- At set-up, a screw jack raises or lowers the lower table of a press. This part holds the jack's M12 screw to the column.
- The column's front face has two M12 threads, 72 apart, through 16 mm plate. Their centre is the datum.
- The table's lower edge is directly above: 28 over the datum at mid setting, moving 10 either way. It covers the space from 10 to 30 in front of the column.
- The screw pushes that edge from below.
- Load: about 2.5 kN, only while the table's own clamping screws are slack.
- Turned by hand a few times a month, in a dusty shop.
- 20 needed a year.

A short piece of 40 x 30 flat bar does the job. It is S235, sawn to 110, drilled, tapped and painted, with no welding to the column.

The jack thread runs vertically, 22 from the column, so the screw meets the table's edge near its middle. It passes through the full 30 of height, 2.5 diameters of thread. At the lowest setting the edge is 18 above the datum and the block's top 15, which leaves 3.

Two 13.5 holes at ±36 take the fixing screws through the 40 depth. The load hangs 22 out: 2.5 kN x 22 = 55 N·m. With the block pivoting on its lower edge, 15 below the screws, each is pulled by 55 / 0.015 / 2 = 1.8 kN, which is light work for M12.

The part in CadQuery (millimetres):

```python
"""Jack block. The origin is the brief's datum: x runs across the column's face, y upward and z out from the column, so UP here points away from the column and FRONT points down."""

import cadquery as cq

JACK_SIZE = (110, 30, 40)
JACK_BOLT_X = 36
JACK_OUT = 22
CLEAR = {3: 3.4, 4: 4.5, 5: 5.5, 6: 6.6, 8: 9, 10: 11, 12: 13.5, 16: 17.5}

w, h, t = JACK_SIZE
piece = (
    cq.Workplane("XY")
    .box(w, h, t, centered=(True, True, False))
    .faces(">Z")
    .workplane(origin=(0, 0, t))
    .pushPoints([(-JACK_BOLT_X, 0), (JACK_BOLT_X, 0)])
    .hole(CLEAR[12])
)
piece = piece.cut(
    cq.Workplane("XZ", origin=(0, 0, JACK_OUT)).circle(12 / 2).extrude(h / 2, both=True)
)

result = piece
```
